The holder joins a sander's spindle to its 115 mm abrasive disc. Datum is the top of the disc's hub, on the axis, up positive.

- Disc: flat hub top, 36 mm across, with a 22.23 mm bore. A nut clamps it from below; the nut's 22.15 mm pilot rises to +4 mm.
- Spindle: 7/16-20 UNF, right-hand, threaded up to +40.5 mm.
- Bearing 6001: the holder tightens against its inner ring, 12 to 17.1 mm across, at +43 mm.
- Fixed ring round the spindle: starts at +28 mm with a 32 mm hole, which narrows to 24 mm from +40.

It is tightened to 15 Nm, drives 1.3 Nm and takes a 50 N push, 40 mm off centre. During a disc change the user must hold it still with a rod or a 5 mm hex key. Dust and damp reach it. Build rate: 20,000 a year.

Two diameters follow from the neighbours. A 35 mm body supports the hub and ends at 26.5 mm, 1.5 mm below the fixed ring. A 16 mm neck passes through that ring and presses only on the bearing's inner ring.

Tightening to 15 Nm gives about 6.8 kN. The neck is bored to 12.5 mm, which leaves 78 mm² and 86 MPa. That bore also keeps the thread away from the bearing. The thread itself is 16.5 mm long.

A pocket in the lower face, 25 mm across and 16.5 mm deep, clears the nut's pilot and saves weight. Above it, in solid metal, two opposite 6 mm holes take the rod or key. They are 10.5 mm deep and stop short of the thread.

Free-cutting steel 11SMnPb30 suits a part that is turned, tapped and drilled. It is blackened against rust.

The model, in CadQuery:

```python
"""Disc holder."""

import cadquery as cq

WEB_H = 15
BACKING_T = 2
HUB_H = 5
HUB_Z = WEB_H + HUB_H
MOTOR_Z = 65
SPINDLE_D = 11.11
HOLDER_D, HOLDER_H, HOLDER_Z = 35, 26.5, HUB_Z + BACKING_T
HOLDER_L = MOTOR_Z - HOLDER_Z
NECK_D, NECK_BORE, NECK_BORE_H, HOLDER_POCKET_D, HOLDER_POCKET_H = 16, 12.5, 10, 25, 16.5
HOLDER_PROFILE = [(HOLDER_D / 2 - 0.5, 0), (HOLDER_D / 2, 0.5), (HOLDER_D / 2, HOLDER_H - 0.8), (HOLDER_D / 2 - 0.8, HOLDER_H),
                  (NECK_D / 2 + 1, HOLDER_H), (NECK_D / 2, HOLDER_H + 1), (NECK_D / 2, HOLDER_L)]
ROD_D = 6
ROD_DEPTH = 10.5
ROD_Z = 21.5


def drilled(x, z, d, depth):
    """A drilled hole; depth runs to the drill's point."""
    return (
        cq.Workplane("XY", origin=(0, 0, z))
        .polyline([(x - depth, 0), (x - depth + 0.3 * d, -d / 2), (x, -d / 2), (x, 0)])
        .close()
        .revolve(360, (0, 0, 0), (1, 0, 0))
    )


part = (
    cq.Workplane("XZ")
    .polyline([(0, 0), *HOLDER_PROFILE, (0, HOLDER_L)])
    .close()
    .revolve(360, (0, 0, 0), (0, 1, 0))
    .faces("<Z").workplane(origin=(0, 0, 0))
    .cboreHole(SPINDLE_D, HOLDER_POCKET_D, HOLDER_POCKET_H)
    .faces(">Z").workplane(origin=(0, 0, HOLDER_L))
    .hole(NECK_BORE, NECK_BORE_H)
)

rod_hole = drilled(HOLDER_D / 2, ROD_Z, ROD_D, ROD_DEPTH)
result = part.cut(rod_hole).cut(rod_hole.rotate((0, 0, 0), (0, 0, 1), 180))
```
